A 12 V battery of 8.5 kg stands on the front deck of an unmanned vehicle and must be held down against bumps of 3 g, yet come out with ordinary tools. It is 166 mm wide, 175 mm long fore and aft and 125 mm high, with stops at its left and right sides already in place; the deck has an M6 thread 111.5 mm ahead of the battery's middle and another as far behind. Measured sideways from the middle, lead connections on the front wall begin at 43 mm and one on the rear wall at 25.5 mm, and 200 vehicles are built a year.

The side stops leave two directions open, up and fore and aft. A single strap over the top and down the front and rear walls closes both.

I cut it from 2 mm S235 by laser and bend it four times into a hat. Inside it is 129 mm high, 4 mm more than the battery, and a strip of soft EPDM foam 6 mm thick is bonded under the top after coating; the screws squeeze it to 4 mm. A strap of the battery's own 125 mm doesn't clamp: battery cases and bends scatter by a millimetre or so, and a battery that is 1 mm low rattles by 1 mm at each bump. Over such a battery the foam is still squeezed by 1 mm. The strap is 179 mm long inside, which leaves 2 mm at each wall to slip it on.

The width is 40 mm. Its edge then passes the nearest connection by 5.5 mm, and the battery's leads can stay on while the strap comes off.

The feet turn outward and carry 6.6 mm holes over the two M6 threads, clear of the walls so that a driver reaches the screws from above. The load is small: 8.5 kg x 3 g = 250 N, or 125 N for each leg. The feet bend over the 21 mm from leg to screw: 125 N x 21 mm / 26.7 mm³ = 98 MPa. The top bends more, as the foam spreads the load along its 181 mm from leg to leg: 250 N x 181 mm / 8 / 26.7 mm³ = 212 MPa, even if the legs did nothing to stiffen its ends. S235 yields at 235. Powder coating protects the steel.

CAD program (build123d, mm):

```python
"""Battery strap. Holds the 12 V battery down."""

import math
from build123d import *

THIN = 2
AUX_W = 175
AUX_H = 125
FOAM_GAP = 4  # a strip of soft EPDM foam, 6 thick, is bonded under the top and squeezed to this


def folded(points, thickness):
    """The section of sheet that is folded square along a middle line, with an inside radius of one thickness."""
    line = [Vector(p) for p in points]
    normals = [Vector(0, 0, thickness / 2).cross((b - a).normalized()) for a, b in zip(line, line[1:])]
    shifts = [normals[0], *(a + b for a, b in zip(normals, normals[1:])), normals[-1]]
    with BuildSketch() as s:
        Polygon(*[p - n for p, n in zip(line, shifts)], *[p + n for p, n in zip(line, shifts)][::-1], align=None)
        for k in range(1, len(line) - 1):
            inside = shifts[k] * math.copysign(1, normals[k - 1].cross(normals[k]).Z)
            fillet(s.vertices().sort_by_distance(line[k] + inside)[0], thickness)
            fillet(s.vertices().sort_by_distance(line[k] - inside)[0], 2 * thickness)
    return s.sketch


STRAP_FEET = [(0, AUX_W / 2 + 24), (0, -AUX_W / 2 - 24)]
width = AUX_W + 4
height = AUX_H + FOAM_GAP
foot = 32
thickness = THIN
length = 40
holes = STRAP_FEET
d = 6.6

half, top = (width + thickness) / 2, height + thickness / 2
section = folded([(-half - foot, thickness / 2), (-half, thickness / 2), (-half, top), (half, top), (half, thickness / 2), (half + foot, thickness / 2)], thickness)
with BuildPart() as p:
    with BuildSketch(Plane.YZ):
        add(section)
    extrude(amount=length / 2, both=True)
    for place in holes:
        with Locations(place):
            Hole(d / 2)

result = p.part
```
